- Keeps rain out between the end panel of an electronics box and its steel frame.
- Frame: square tubes of 20 mm. From the middle of the bottom tube, the uprights' axes stand 166 mm to each side and the top tube's axis is 173 mm up. At the four corners, tubes that run along the box end open in this face, 16 mm square inside 2 mm walls.
- Two rivet nuts in the top tube, 68 mm either side of the middle, have heads of Ø9 that stand 1 mm proud. The panel is screwed down onto them.
- The panel is 5 mm acrylic, 354 mm wide, and comes off often for service.
- Rain and 35 °C.
- 40 a year.

The rivet nuts fix the gap at 1 mm. Closed-cell foam of 1.5 mm is squeezed by a third there, enough to seal wherever screws close by keep the acrylic from bowing.

The gasket is one closed frame, so there are no joints at the corners. Its strips are 18 mm wide on 20 mm tubes, which allows a millimetre each side for placing it by hand. That makes it 350 × 191 mm outside and 314 × 155 inside. Eight 9.5 mm holes let the nut heads through and leave over 4 mm of foam on each side of them.

At the corners the foam lies over open tube ends. Its outer edges have only 1 mm of wall to seal on there, and none if it is placed a millimetre off. So the frame's designer is asked to close the four ends with 16 mm squares of 2 mm steel, welded in and ground flush, before the gasket goes on.

It is laser cut from self-adhesive sheet; 40 a year don't pay for a die. The adhesive side goes on the frame, so the gasket stays put when the panel comes off. With screws only along the top, the panel wouldn't seal at the bottom. Squeezed by a third, even soft foam pushes with about 30 kPa: 190 N on the bottom strip of 350 × 18 mm, 173 mm below the screws. That would bend the acrylic out by some 30 mm, and 0.5 mm already undoes the squeeze. The uprights, 98 mm outside the screws, would be little better. So the gasket has holes for six more M4 rivet nuts: two in the bottom tube, 68 mm either side of the middle, and two in each upright, 25 and 148 mm above the bottom tube's axis. The nuts are asked of the frame's designer, and six more 5 mm holes, with M4 × 16 button screws, of the panel's.

From screw to screw there are then 136 mm of foam at most, round the corners too. Over that length its full push of 0.54 N/mm would bow a strip of acrylic no wider than the foam, clamped at both ends, by 0.54 × 136⁴ / (384 × 3000 × 187.5) = 0.86 mm. But the push falls to nothing over 0.5 mm, so the two balance at 0.86 / (1 + 0.86 / 0.5) = 0.32 mm, and 0.18 mm of squeeze is left. The seal at the bottom edge is still to be tested.

The model, in OpenSCAD:

```openscad
// End gasket. x runs across and y up, with the bottom tube's axis at y = 326; z = 0 lies on the frame.

$fn = 96;

// blind rivet nut M4
RIVET_NUT_HEAD = 9;
RIVET_NUT_HIGH = 1;
GASKET = 1.5;  // closed-cell foam, squeezed by a third
ROOF_Z = 316;
BOX_HALF = 182;
DECK_Z = 515;
PANEL = 5;
TUBE = 20;
SKIN = PANEL + RIVET_NUT_HIGH;  // the panels lie on the heads of the rivet nuts
RAIL_X = BOX_HALF - SKIN - TUBE / 2;
LOW_Z = ROOF_Z + TUBE / 2;
TOP_Z = DECK_Z - SKIN - TUBE / 2;
END_SCREW_X = 68;
POST_SCREW = 25;  // from the axes of the top and bottom tubes to the nuts in the uprights
SEAL_WIDE = 18;  // self-adhesive foam between frame and panels
GAP = 0.5;
END_HOLES = [
    for (x = [-END_SCREW_X, END_SCREW_X], z = [LOW_Z, TOP_Z]) [x, z],
    for (x = [-RAIL_X, RAIL_X], z = [LOW_Z + POST_SCREW, TOP_Z - POST_SCREW]) [x, z]  // screws all round keep the acrylic on the foam
];

module rounded_rectangle(size, r) {
    offset(r = r)
        square([size[0] - 2 * r, size[1] - 2 * r], center = true);
}

module gasket() {
    linear_extrude(height = GASKET)
        difference() {
            translate([0, (LOW_Z + TOP_Z) / 2])
                difference() {
                    rounded_rectangle([2 * RAIL_X + SEAL_WIDE, TOP_Z - LOW_Z + SEAL_WIDE], 2);
                    rounded_rectangle([2 * RAIL_X - SEAL_WIDE, TOP_Z - LOW_Z - SEAL_WIDE], 2);
                }
            for (place = END_HOLES)
                translate(place)
                    circle(d = RIVET_NUT_HEAD + GAP);
        }
}

gasket();
```
